To find the zero of a robot's swing axis, a fitter pushes a 6 mm gauge key into a notch on the fixed base and a matching one on the turning turret. The turret has no edge in the right place, so this part provides its notch.

- Datum: the swing axis and the turret's flat underside.
- The part hangs from the underside at an azimuth of 33°, one on each side of the front.
- The key enters radially from outside. It is stepped, its tips are half-round with a radius of 3 mm, and at the turret it stops at a radius of 208 mm.
- A housing of 187 mm radius, fixed to the turret, stands inside. The top of the base is 50 mm below the underside.
- Holes may be made in the underside to suit.
- There is no load but the key. If removed, the part must return to its exact place.
- 600 a year, two for each robot.

Position is all that counts here, so I start with the pins. Two 6 mm dowels, 26 mm apart, fix the block, and two M6 screws 50 mm apart hold it. The dowel holes are reamed 0.05 mm oversize, so that the block slides over both pins by hand. They run right through and can be cleaned. Left free in this play, a refitted block could sit 0.05 mm off, which is 0.5 mm at the arm's reach of 2100 mm. So at every fitting, the first included, the fitter pushes it along the row toward the turret's front, against its pins, while tightening the screws. All that is left is a slight turn about the pin that bears: 0.05 mm from side to side at the other pin, 26 mm away, moves the notch, 10 mm out from the row, by 0.02 mm, which is 0.2 mm at the arm's reach.

That row of four holes fits well within a length of 80 mm. At 20 mm wide and 12 mm high it clears the inner housing by 4 mm and leaves room for the screw heads below.

The notch is 6 mm wide and 3 mm deep in the middle of the outer side. It runs the full height, so the key can come up from the base.

With no load to carry, aluminium is enough. The block is milled from flat bar in two set-ups.

CAD program (build123d, mm):

```python
"""Zero block, the way up that it hangs. The origin is the middle of its lower face, 201 mm from the swing axis and 12 mm below the turret's underside; x points outward. TURRET_UNDER counts from the floor."""

import math
from typing import NamedTuple
from build123d import *

DOWEL_PLAY = 0.05  # an oversize reamer, for a block that slides over two round dowels; at every fitting it is pushed toward the turret's front, which takes up the play
NOTCH, NOTCH_DEPTH = 6, 3  # zero marks: one gauge key enters the notches of both links at the zero of their axis
TURRET_UNDER = 278
ZERO_AZIMUTHS, ZERO_R, ZERO_SIZE = (-33, 33), 201, (20, 80, 12)
X, Y, Z = Vector(1, 0, 0), Vector(0, 1, 0), Vector(0, 0, 1)


def facing(way, x=0.0, y=0.0, z=0.0):
    """The plane through a point that looks along way."""
    return Plane((x, y, z), Y if abs(way.X) > 0.99 else X - way * way.X, way)


def polar(r, angle):
    return r * math.cos(math.radians(angle)), r * math.sin(math.radians(angle))


def flipped(spots):
    return [(u, -v) for u, v in spots]


def corners(a, b, u=0.0, v=0.0):
    return [(u + i * a, v + j * b) for i, j in ((1, 1), (-1, 1), (-1, -1), (1, -1))]


def hull(circles, grow=0.0, on=Plane.XY):
    """A taut outline round circles (u, v, r), anticlockwise; a negative radius hollows it."""
    circles = [(u, v, r + grow) for u, v, r in circles]
    if len(circles) == 1:
        return Wire.make_circle(circles[0][2], Plane(on.location * Pos(*circles[0][:2])))
    leave = [math.degrees(math.atan2(b[1] - a[1], b[0] - a[0]) - math.acos((a[2] - b[2]) / math.dist(a[:2], b[:2]))) for a, b in zip(circles, circles[1:] + circles[:1])]
    spot = lambda c, angle: on.from_local_coords(Vector(*c[:2]) + Vector(*polar(c[2], angle)))
    edges = []
    for k, c in enumerate(circles):
        sweep = (leave[k] - leave[k - 1]) % 360 - (360 if c[2] < 0 else 0)
        edges.append(Edge.make_three_point_arc(*(spot(c, leave[k - 1] + f * sweep) for f in (0, 0.5, 1))))
        edges.append(Edge.make_line(spot(c, leave[k]), spot(circles[(k + 1) % len(circles)], leave[k])))
    return Wire(edges)


def oblong(a, b, r, u=0.0, v=0.0):
    """The circles of a rectangle with round corners, a and b to each side."""
    return [(*p, r) for p in corners(a - r, b - r, u, v)]


def broken(profile):
    """The corners of a half section (r, z); a third number chamfers that corner."""
    out = []
    for before, p, after in zip(profile[-1:] + profile[:-1], profile, profile[1:] + profile[:1]):
        toward = lambda q: tuple(a + (b - a) * p[2] / math.dist(p[:2], q[:2]) for a, b in zip(p[:2], q[:2]))
        out += [toward(before), toward(after)] if len(p) > 2 else [tuple(p)]
    return out


def half_section(profile):
    return Face(Wire.make_polygon([(r, 0, z) for r, z in broken(profile)]))


def turned(profile, on=Plane.XY, angle=360):
    return Solid.revolve(half_section(profile), angle, Axis.Z).moved(on.location)


PITCHES = {3: 0.5, 4: 0.7, 5: 0.8, 6: 1, 8: 1.25, 10: 1.5, 12: 1.75, 16: 2}
TAP_DRILLS = {3: 2.5, 4: 3.3, 5: 4.2, 6: 5, 8: 6.8, 10: 8.5, 12: 10.2, 16: 14}
CLEARANCES = {3: 3.4, 4: 4.5, 5: 5.5, 6: 6.6, 8: 9, 10: 11, 12: 13.5, 16: 17.5}
COUNTERBORES = {3: 6.5, 4: 8, 5: 10, 6: 11, 8: 15, 10: 18, 12: 20, 16: 26}
DRILL_POINT, JIG_POINT = (math.tan(math.radians(90 - angle / 2)) for angle in (140, 118))


class Hole(NamedTuple):
    """Round cuts into a face. kind: drill, flat (counterbore), ream, jig ream (to the drill's point), tap, bore or line (fine-bored in line with another); over: how far the cut starts above the face."""
    kind: str
    on: Plane
    spots: list
    d: float
    depth: float
    over: float = 0.0
    lead: float = 0.0
    through: bool = False
    fine: float = 0.0

    @property
    def pitch(self):
        return self.fine or PITCHES[self.d]

    @property
    def drilled(self):
        """Size and depth of the hole under a tap or reamer."""
        if self.kind == "tap":
            return self.d - self.fine if self.fine else TAP_DRILLS[self.d], self.depth + (0 if self.through else 2 * self.pitch)
        return self.d - 0.2 * ("ream" in self.kind), self.depth + 1.5 * (self.kind == "ream" and not self.through)

    def solids(self):
        r, (core, deep) = self.d / 2, self.drilled
        steps = [(r + self.lead, self.over + 0.5), *([(r + self.lead, 0), (r, -self.lead)] if self.lead else []), (r, -self.depth)]
        if deep > self.depth:
            steps += [(core / 2, -self.depth), (core / 2, -deep)]
        point = 0 if self.kind in ("flat", "bore", "line") else core / 2 * (JIG_POINT if self.kind == "jig ream" else DRILL_POINT)
        one = turned([(0, steps[0][1]), *steps, (0, -deep - point)])
        return [one.moved(self.on.location * Pos(*p)) for p in self.spots]


class Pocket(NamedTuple):
    """A flat floor on a plane, cleared to a height inside a hull. With no walls, the cutter runs out over the edges."""
    on: Plane
    circles: list
    height: float
    walls: bool = False
    cutter: float = 20

    def solids(self):
        return [Solid.extrude(Face(hull(self.circles, on=self.on)), self.on.z_dir * self.height)]


def machine(cuts):
    for cut in cuts:
        add(cut.solids(), mode=Mode.SUBTRACT)


class Screws(NamedTuple):
    """Screws whose heads bear on a plane; grip is what they pass before their thread bites."""
    on: Plane
    spots: list
    m: int
    length: int
    grip: float
    head: str = "ISO4762"

    @property
    def name(self):
        return f"{self.head} M{self.m}x{self.length}"

    @property
    def points(self):
        return [self.on.from_local_coords(p) for p in self.spots]

    def places(self, frame=Pos()):
        return [frame * self.on.location * Pos(*p) for p in self.spots]

    def within(self, place):
        """The same screws, seen from a piece that stands at place."""
        return self._replace(on=Plane(place.inverse() * self.on.location))

    def clear(self, back=False):
        on = self.on.offset(-self.grip).reverse() if back else self.on
        spots = [tuple(on.to_local_coords(p))[:2] for p in self.points]
        return Hole("drill", on, spots, CLEARANCES[self.m], self.grip + 1, through=True)

    def sunk(self, over, d=None):
        return Hole("flat", self.on, self.spots, d or COUNTERBORES[self.m], 0, over)

    def tapped(self, through=0):
        return Hole("tap", self.on.offset(-self.grip), self.spots, self.m, through or self.length - self.grip + 2 * PITCHES[self.m], through=bool(through))


class Dowels(NamedTuple):
    """Pins in a joint face. They are pressed so deep into the piece behind the plane, and the piece before it slides over them."""
    on: Plane
    spots: list
    d: int
    length: int
    sunk: float

    @property
    def name(self):
        return f"ISO2338 {self.d}x{self.length}"

    def within(self, place):
        return self._replace(on=Plane(place.inverse() * self.on.location))

    def seats(self):
        return Hole("ream", self.on, self.spots, self.d, self.sunk)

    def sockets(self, play=0):
        return Hole("ream", self.on.reverse(), flipped(self.spots), self.d + play, self.length - self.sunk + 1)

    def through(self, thickness):
        """Reamed right through the piece before the plane, from its far face."""
        return Hole("ream", self.on.offset(thickness), self.spots, self.d, thickness + 1, through=True)


def zero_notch(on, r, angle, deep=8):
    """A notch in the edge of a face whose radius is r."""
    return Pocket(on.offset(-deep), [(*polar(r - NOTCH_DEPTH + NOTCH / 2 + out, angle), NOTCH / 2) for out in (0, 8)], deep + 4, True, NOTCH - 1)


AT_ZEROS = [Rot(0, 0, azimuth) * Pos(ZERO_R, 0, TURRET_UNDER - ZERO_SIZE[2]) for azimuth in ZERO_AZIMUTHS]
ZERO_SCREWS = [Screws(Plane(place).reverse(), [(0, -25), (0, 25)], 6, 25, ZERO_SIZE[2]) for place in AT_ZEROS]
ZERO_DOWELS = [Dowels(Plane(place).offset(ZERO_SIZE[2]).reverse(), [(0, -13), (0, 13)], 6, 16, 8) for place in AT_ZEROS]


def block(circles, height, cuts):
    with BuildPart() as part:
        extrude(Face(hull(circles)), height, dir=Z)
        machine(cuts)
    return part.part


ZERO_BLOCK = oblong(ZERO_SIZE[0] / 2, ZERO_SIZE[1] / 2, 3), ZERO_SIZE[2], [
    ZERO_SCREWS[0].within(AT_ZEROS[0]).clear(back=True), ZERO_DOWELS[0].within(AT_ZEROS[0]).sockets(DOWEL_PLAY)._replace(depth=ZERO_SIZE[2] + 0.5),
    zero_notch(facing(Z, z=ZERO_SIZE[2]), ZERO_SIZE[0] / 2, 0, ZERO_SIZE[2] + 0.5)]

result = block(*ZERO_BLOCK)
```
